- Ties the slack end of a lifter's load chain to a spring on the carriage, which keeps the chain taut.
- Datum: the chain's last pin, 4.45 mm in diameter, crosswise. The chain leaves downwards.
- Its connecting link is 11.4 mm wide inside; the next roller, 8.5 mm in diameter, sits 12.7 mm below, between link plates 11.8 mm high.
- A spring seat with an 11 mm hole has its top 54 mm above the datum.
- The spring stands on it: 11 mm inside diameter, 140 mm long free, 80 mm when fitted, then pressing with 140 N.
- The part must hold the spring's upper end, go in from below, and rise 40 mm as the chain wears.
- It never carries the lifted load, and a freewheel in the drive keeps the motor's pull off it.
- 600 a year, dry indoor use.

With only 140 N to carry, fit decides the size. A 10 mm bar passes the seat and guides the long spring from inside with 0.5 mm all round, so the spring can't buckle far. The same diameter fits between the link's plates.

A 4.5 mm cross hole takes the chain's pin, 6 mm from the lower end. That end stays about 2 mm short of the next roller, and 0.8 mm short of the link plates beside it.

The upper end is threaded M10 for a washer and lock nut. Seat, spring, washer and nut add up to 54 + 80 + 2 + 11.4 = 147 mm above the pin. The bar reaches 150 mm, so the nut's locking ring is fully engaged; the whole length is 156 mm.

Bright C45 bar needs no turning over its length: it is cut, chamfered 1 mm at both ends, threaded and drilled. Zinc plating keeps the thread free, where powder would clog it.

CAD program (CadQuery, mm):

```python
"""Chain bolt, upright as fitted. The origin is the middle of its lower end, 6 mm below the brief's datum."""

import cadquery as cq

EYE_D = 4.5
CHAIN_BOLT = (10, 156, 22)

# Takes the chain's slack end, which the freewheel keeps free of the motor's pull
r, length = CHAIN_BOLT[0] / 2, CHAIN_BOLT[1]
eye = cq.Workplane("YZ", origin=(0, 0, 6)).circle(EYE_D / 2).extrude(r, both=True)
bolt = (
    cq.Workplane("XY")
    .circle(r)
    .extrude(length)
    .faces("<Z or >Z")
    .edges()
    .chamfer(1)
    .cut(eye)
)

result = bolt
```
